Four small arms on a truck's frame carry rubber mounts and buffers under its plastic covers; one shape should serve all four places, at 1200 a year. Every rubber has an M8 stud, 10 mm long, that screws in from above. At two places the arm hangs under a horizontal steel plate whose edge is 28 mm from the stud's axis. At the other two it lies on the top edge of an upright plate, 15 mm thick, whose near face is 60 mm from the axis. Somebody leaning on the cover may press on one stud with 500 N.

The longer reach decides the section. 500 N at 60 mm is 30 N m, and a strip 40 mm wide and 8 mm thick carries that at 70 MPa, well within S235. It sinks only about 0.1 mm. The 8 mm also gives the M8 stud one diameter of thread, so no nut is needed.

The strip is 135 mm long, with the hole 20 mm from one end. The remaining 115 mm overlaps the horizontal plate by 87 mm. On the upright plate it runs 40 mm past the far face, which leaves room for a fillet weld on both sides. One length for both places means one drawing and one cutting job.

It is laser cut from plate with 5 mm corners and tapped in a jig, then welded on.

CAD program (CadQuery, mm):

```python
"""Hood lug."""

import cadquery as cq

LUG = (40, 135, 8)
LUG_HOLE = 20

result = (
    cq.Workplane("XY")
    .center(0, LUG_HOLE - LUG[1] / 2)
    .rect(LUG[0], LUG[1])
    .extrude(LUG[2])
    .edges("|Z")
    .fillet(5)
    .faces(">Z")
    .workplane(origin=(0, 0, 0))
    .hole(8)
)
```
